This part carries the blade motor of a robotic mower and rises and falls with it. Datum: the motor's axis, at its lower mounting face.

The motor is 42 mm across and 58 mm long, with a 22 mm spigot reaching 5.5 mm down, six M4 holes on a 30 mm circle and a 3 mm clocking hole on that circle. The spigot also centres the blade shield, which seats 3 mm below the datum and takes three of the screws. Sap must not get in past the motor.

Two arms, 40.6 mm wide, hold the unit by 5.8 mm pins, 31 mm ahead, 69 and 91 mm up; the pins must not turn. A snag loads them with 370 and 300 N, in opposite directions. A 6 mm steel dowel, 76 mm up, must stick out 39 mm behind the axis to rest on the height cam. All that lies more than 6.5 mm below the lower pin must pass through a 57 mm hole, up to 1.6 mm off its centre. Make 60,000 a year.

Motor, arms and height setting must stay true to each other, so one moulding of glass-filled nylon holds all three. The cup is 50 mm across at its foot and about 52 mm at the top, with a wall of about 2.7 mm, and so it passes the 57 mm hole even when it sways.

The floor is 3 mm thick, so the motor's spigot reaches through it into the shield. An O-ring groove lies outside the screws, where it seals them as well, and a peg clocks the motor.

The wall runs on above the motor to 85 mm, and at 76 mm the dowel crosses it from front to rear. Held in both walls with a press of 0.14 mm, it cannot tip under the unit's weight. Two cheeks, 3.5 mm thick and 41 mm apart, grow from the cup's front, and their 5.72 mm holes grip the pins. A slot in the left wall lets the motor's lead out.

The model, in build123d:

```python
"""Motor cup. The origin is on the motor's axis at the blades' underside, 27 mm below the motor's lower mounting face; x is to the right, y ahead, z up."""

import math
from build123d import *

WALL = 3.0
DRAFT = 1.0
PIN_DRAFT = 0.6
PRESS = 0.14
FORK_X = 20.5
FORK_T = 3.5
AXLE_D = 5.8
CUP_R, CUP_Z, CUP_TOP = 25, 24, 112
RIDER, RIDER_Z = (6, 65), 103  # the dowel through the cup, whose end rests on the cam
CUTTER_PCD = 30
CUTTER_RING = (36, 1.5)
CUTTER_SPIGOT = (22, 5.5)
ARM_PINS = (96, 118)
ARM_AHEAD = 31
LUG_R = 6.5
PIN_SEAT = AXLE_D - 0.08  # the pins are tight in the cheeks, and only the arms turn on them


def tan(degrees):
    return math.tan(math.radians(degrees))


def both(half):
    """The whole of a symmetric outline."""
    return list(half) + [(-x, *rest) for x, *rest in reversed(half) if x]


def outline(corners):
    """A closed wire through corners (x, y, z, radius)."""
    points, turns = [Vector(c[:3]) for c in corners], []
    for k, p in enumerate(points):
        a, b, r = (points[k - 1] - p).normalized(), (points[(k + 1) % len(points)] - p).normalized(), corners[k][3]
        half = math.acos(max(a.dot(b), -1)) / 2
        turns.append((p + a * (r / math.tan(half)), p + (a + b).normalized() * (r / math.sin(half) - r), p + b * (r / math.tan(half))) if r else (p,))
    edges = []
    for turn, following in zip(turns, turns[1:] + turns[:1]):
        edges += [Edge.make_three_point_arc(*turn)] if len(turn) > 1 else []
        edges.append(Edge.make_line(turn[-1], following[0]))
    return Wire(edges)


def inset(corners, by):
    """The outline moved inward."""
    way = math.copysign(1, sum(a[0] * b[1] - b[0] * a[1] for a, b in zip(corners, corners[1:] + corners[:1])))
    moved = []
    for k, (x, y, r) in enumerate(corners):
        a = (Vector(x, y) - Vector(corners[k - 1][:2])).normalized()
        b = (Vector(corners[(k + 1) % len(corners)][:2]) - Vector(x, y)).normalized()
        shift = way * by / (1 + a.dot(b))
        moved.append((x - (a.Y + b.Y) * shift, y + (a.X + b.X) * shift, r and max(r - by * way * math.copysign(1, a.cross(b).Z), 0.5)))
    return moved


def ring(corners, z, on=Plane.XY):
    return outline([(*on.from_local_coords((x, y, z)), r) for x, y, r in corners])


def skin(*wires):
    return Solid.make_loft(wires, ruled=True)


def prism(corners, z0, z1, draft=0.0, on=Plane.XY):
    """The outline drawn from z0 to z1, narrowing by its draft."""
    if not draft:
        return Solid.extrude(Face(ring(corners, z0, on)), on.z_dir * (z1 - z0))
    return skin(ring(corners, z0, on), ring(inset(corners, abs(z1 - z0) * tan(draft)), z1, on))


def rectangle(x0, x1, y0, y1, r=0):
    return [(x1, y1, r), (x1, y0, r), (x0, y0, r), (x0, y1, r)]


def post(x, y, root, tip, d, draft=PIN_DRAFT, on=Plane.XY):
    """A round post or core pin, d across at its tip."""
    foot, high = Plane(on.from_local_coords((x, y, root)), x_dir=on.x_dir, z_dir=on.z_dir * (tip - root)), abs(tip - root)
    return Solid.make_cone(d / 2 + high * tan(draft), d / 2, high, foot) if draft else Solid.make_cylinder(d / 2, high, foot)


def bore(x, y, z0, z1, d, on=Plane.XY):
    return post(x, y, z0, z1, d, 0, on)


def turned(profile, x=0.0, y=0.0, on=Plane.XY):
    """A solid of revolution from its section (r, z) or (r, z, radius)."""
    section = outline([(*on.from_local_coords((x + p[0], y, p[1])), p[2] if len(p) > 2 else 0) for p in profile])
    return Solid.revolve(Face(section), 360, Axis(on.from_local_coords((x, y, 0)), on.z_dir))


def flipped(shape):
    return shape.mirror(Plane.YZ)


def whole(shapes):
    return Compound(shapes.solids() if not isinstance(shapes, list) else [s for shape in shapes for s in shape.solids()])


def within(shape, limit):
    return whole(shape.intersect(limit))


ASTERN = Plane.XZ
ABEAM = Plane.YZ


def cup_room(depth):
    return post(0, 0, CUP_TOP + 1, CUP_Z + WALL - depth, 2 * (CUP_R - 2.7 + depth))


def cheek(edge, *heights):
    """The right one of the two cheeks that take an arm's pins, from its edge (y, z, radius); heights are (z, how much each face has drawn back there)."""
    return within(prism(edge, 0, 30, on=ABEAM), skin(*(ring(rectangle(FORK_X + back, FORK_X + FORK_T - back, -100, 100), z) for z, back in heights)))


def lead_notch():
    return prism([(y - 9, z, r) for y, z, r in both([(7, CUP_TOP + 1, 0), (5.5, CUP_TOP - 20, 4)])], -10, -40, on=ABEAM)


def sleeve(outside, inside, length):
    with BuildPart() as tube:
        with BuildSketch():
            Circle(outside / 2)
            Circle(inside / 2, mode=Mode.SUBTRACT)
        extrude(amount=length)
    return tube.part


low, high, front = ARM_PINS[0] - LUG_R, ARM_PINS[1] + LUG_R, ARM_AHEAD + LUG_R
side = cheek([(0, CUP_TOP, 0), (ARM_AHEAD - 5, high, 5), (front, high, LUG_R - 0.5), (front + 0.2, CUP_TOP, 0), (front, low, LUG_R - 0.5), (0.5, low, 0)],
             (low - 1, 0.16), (CUP_TOP, -0.08), (high + 1, 0.06))
with BuildPart() as carrier:
    add(post(0, 0, CUP_TOP, CUP_Z, 2 * CUP_R))
    add([side, flipped(side)])
    add([cup_room(0), post(0, 0, high + 1, CUP_TOP, 2 * (CUP_R - 1.75), DRAFT)] + [bore(ARM_AHEAD, z, -30, 30, PIN_SEAT, ABEAM) for z in ARM_PINS], mode=Mode.SUBTRACT)
    add(bore(0, RIDER_Z, -30, 30, RIDER[0] - PRESS, ASTERN), mode=Mode.SUBTRACT)
    # The motor's pilot bore, screw holes and clocking peg
    r, floor = CUTTER_SPIGOT[0] / 2 + 0.05, CUP_Z + WALL
    add(turned([(0, CUP_Z), (r, CUP_Z), (r, floor - 0.5), (r + 0.4, floor), (0, floor)]), mode=Mode.SUBTRACT)
    with PolarLocations(CUTTER_PCD / 2, 6):
        add(bore(0, 0, CUP_Z - 1, CUP_Z + 4, 4.5), mode=Mode.SUBTRACT)
    add(post(0, CUTTER_PCD / 2, floor - 1, floor + 2.5, 2.7))
    # The groove for the O-ring under the motor, outside its screws
    inside, cord = CUTTER_RING
    add([lead_notch(), Pos(0, 0, floor - 0.8 * cord) * sleeve(inside + 2.7 * cord, inside - 0.1, cord)], mode=Mode.SUBTRACT)

result = carrier.part
```
